- Half of a clamp that holds two robot links together. Datum: the seam plane between their flanges, and the seam's axis.
- Each flange is 123 mm across and 2.6 mm thick at the rim, and widens at 30° down to a 116 mm neck.
- Face teeth between the flanges carry 333 N m and push them apart with up to 9.7 kN. Bending of 322 N m comes on top. If the supply fails at speed, the brakes can raise both to 775 N m for a moment.
- The opposite half has M6 threads 66.7 mm to each side of the axis, for M6 x 25 screws.
- Room: from 8 mm on one side of the seam to 7.5 mm on the other. A rubber ring with a 146.4 mm bore is stretched over the closed clamp.
- It must come off from outside, with a hex key.
- 9,000 a year.

A wedge groove turns screw tension into axial grip. At 9 N m each M6 pulls about 7.5 kN. Ideally that gives 2π x 7.5 = 47 kN inward round the ring, and some 30 kN across the seam at friction 0.15. The teeth need 9.7 kN and the bending about 11. A brake stop at 775 N m asks for more than the 30: 23 kN for the teeth and 26 for the bending, 49 in all. The flanges can then part a little on one side. To force the clamp open takes some 60 kN, as friction in the groove now helps it, so it stays on. After such a stop, check the joint for play.

The section is 147 mm outside, to stretch the rubber ring, and 14.4 mm wide. The groove clears the flange's rim by 0.4 mm, so only the 30° flanks touch. Each half stops 0.5 mm short of the middle, which leaves a gap to draw up.

Under each screw head 10 mm of 6061-T6 remains, pressed at about 170 MPa. The head pockets open to the outside, so no thin edge is left there. On the inside, only 0.4 mm remains between the corner of each pocket's floor and the bottom of the groove. No flange touches that spot, and the pull passes mostly to both sides of it. Turning and grooving a ring from tube, then splitting it, makes the groove round and true.

The part in OpenSCAD (millimetres):

```openscad
/* Large clamp half. */

$fn = 96;

r = 75.5;  // barrel and port
band = 16;  // width of a seam

// clamp
flange_r = 61.5;
screw_r = 66.7;
thread = 6;

seat_r = r - 2;  // what the wear ring and flat ring lie on

lead = 0.5;
flank_angle = 30;
vee_tip = 2.6;
vee_depth = 3.5;
clamp_side = 0.8;
clamp_gap = 1;
clear = 6.6;
head = 10;

neck_r = flange_r - vee_depth;
clamp_grip = 2 * thread - 1.5;  // from the middle of the split to the screws' heads
eps = 0.01;

function flank(r) = vee_tip + (flange_r - r) * tan(flank_angle);

module clamp_section() {
    tip = flange_r + 0.4;
    half = band / 2 - clamp_side;
    mouth = neck_r + 0.8;
    polygon([
        [mouth, -half],
        [seat_r - lead, -half], [seat_r, -half + lead],
        [seat_r, half - lead], [seat_r - lead, half],
        [mouth, half],
        [mouth, flank(mouth)], [tip, flank(tip)],
        [tip, -flank(tip)], [mouth, -flank(mouth)]
    ]);
}

module clamp_holes() {
    for (x = [-screw_r, screw_r])
        translate([x, 0, 0])
            rotate([-90, 0, 0])
                cylinder(d = clear, h = clamp_grip + eps);
}

// Open to the outside, so that no feather edge is left.
module head_pockets() {
    for (side = [-1, 1])
        translate([0, clamp_grip, 0])
            rotate([-90, 0, 0])
                linear_extrude(r)
                    hull()
                        for (x = [screw_r, screw_r + 10])
                            translate([side * x, 0])
                                circle(d = head + 0.5);
}

module clamp_half() {
    difference() {
        rotate_extrude(angle = 180, $fn = 360)
            clamp_section();
        translate([-r, -1, -band / 2])
            cube([2 * r, 1 + clamp_gap / 2, band]);
        head_pockets();
        clamp_holes();
    }
}

clamp_half();
```
